Four of these hold a 22 mm water pipe ring above a sheet-metal hood. Take the middle of the foot, on the hood's top, as zero.

The pipe's axis runs 61 mm above that and 40 mm further outboard. The hood's flat top ends 23 mm outboard of zero, where its edge begins to round off. Two M5 screws come up through the hood, 10 mm either side of zero along the outboard direction, and reach about 9 mm into the foot.

The ring is pressed together and tested before it is fitted, so the pipe has to go in from above. A separate cap with two M4 screws, 18 mm either side of the pipe's axis, closes over it.

People will lift by the ring: 190 N on one long side, shared by two posts. It gets rain and spray. We need 160 a year.

The pipe lies beyond the flat of the hood, so the post has to lean: its 32 mm foot stays on the flat, and an arm reaches out to the pipe. That is a flat profile, so I cut it by laser from 10 mm 6061-T6 plate, tumble it and anodise it.

The plate's thickness comes from the threads in its edge. An M5 leaves 2.5 mm of metal on each side; the load needs far less. Half of 190 N at 40 mm is 3.8 N m, and the arm is about 18 mm wide at its narrowest, so it sees under 10 MPa.

The top is an open half saddle, 5 mm thick round the pipe, with an ear on each side for the cap's M4 screws. It stops 1 mm below the pipe's axis. With a cap that does the same, a 2 mm slit stays open, and the screws pinch the pipe instead of closing metal on metal.

CAD program (FreeCAD, mm):

```python
"""Pipe post. A leaning post with a saddle for the pipe; it lies flat, its foot on y = 0."""

import math

import FreeCAD as App
import Part
from FreeCAD import Vector

BODY_H = 205
BODY_Z = 160  # underside of the body that the hood covers
BODY_TOP = BODY_Z + BODY_H
PIPE_D = 22
PIPE_Y = 112
PIPE_Z = 426
POST_Y = 72
POST_T = 10
POST_FOOT = 32
POST_SCREW_PITCH = 20
POST_EYE = (POST_Y - PIPE_Y, PIPE_Z - BODY_TOP)  # the pipe from the middle of the foot
POST_EYE_R, POST_EAR, POST_EAR_T, POST_SLIT, POST_PINCH = 16, 24, 7, 2, 18  # saddle and cap, and their two screws


def saddle_outline(ear):
    """Half a collar round a pipe at the origin, above the slit, with two ears so high."""
    r = 2
    low = POST_SLIT / 2
    m = r * (1 - math.sqrt(0.5))
    neck = math.sqrt(POST_EYE_R**2 - ear**2)
    a, b = Vector(POST_EAR, low, 0), Vector(POST_EAR, ear - r, 0)
    c, d = Vector(POST_EAR - r, ear, 0), Vector(neck, ear, 0)
    e, f = Vector(-neck, ear, 0), Vector(-POST_EAR + r, ear, 0)
    g, h = Vector(-POST_EAR, ear - r, 0), Vector(-POST_EAR, low, 0)
    curves = [
        Part.LineSegment(a, b),
        Part.Arc(b, Vector(POST_EAR - m, ear - m, 0), c),
        Part.LineSegment(c, d),
        Part.Arc(d, Vector(0, POST_EYE_R, 0), e),
        Part.LineSegment(e, f),
        Part.Arc(f, Vector(-POST_EAR + m, ear - m, 0), g),
        Part.LineSegment(g, h),
        Part.LineSegment(h, a),
    ]
    return Part.Face(Part.Wire([curve.toShape() for curve in curves]))


POST_TAP_DEPTH, POST_DRILL_DEPTH, PINCH_TAP_DEPTH, PINCH_DRILL_DEPTH = 11, 14, 11, 14

x, y = POST_EYE
points = [(-POST_FOOT / 2, 0), (POST_FOOT / 2, 0), (POST_FOOT / 2, 16), (x + POST_EAR, y - 14), (x + POST_EAR, y - POST_SLIT), (x, y - POST_SLIT),
          (x, y - 10), (-POST_FOOT / 2, 16)]
leg = Part.Face(Part.makePolygon([Vector(px, py, 0) for px, py in points + points[:1]]))
saddle = saddle_outline(POST_EAR_T + 2)
saddle.Placement = App.Placement(Vector(x, y, 0), App.Rotation(Vector(0, 0, 1), 180))

up = Vector(0, 0, POST_T)
post = leg.extrude(up).fuse(saddle.extrude(up)).removeSplitter().Solids[0]
corners = [e for e in post.Edges if e.BoundBox.ZLength > POST_T / 2 and 1 < e.CenterOfMass.y < y - 12]
post = post.makeFillet(6, corners)
post = post.cut(Part.makeCylinder(PIPE_D / 2, POST_T + 2, Vector(x, y, -1)))

for side in (-1, 1):
    foot = Vector(side * POST_SCREW_PITCH / 2, 0, POST_T / 2)
    post = post.cut(Part.makeCylinder(2.5, POST_TAP_DEPTH, foot, Vector(0, 1, 0)))
    post = post.cut(Part.makeCylinder(2.1, POST_DRILL_DEPTH, foot, Vector(0, 1, 0)))
    pinch = Vector(x + side * POST_PINCH, y - POST_SLIT / 2, POST_T / 2)
    post = post.cut(Part.makeCylinder(2, PINCH_TAP_DEPTH, pinch, Vector(0, -1, 0)))
    post = post.cut(Part.makeCylinder(1.65, PINCH_DRILL_DEPTH, pinch, Vector(0, -1, 0)))

result = post
Part.show(result)
```
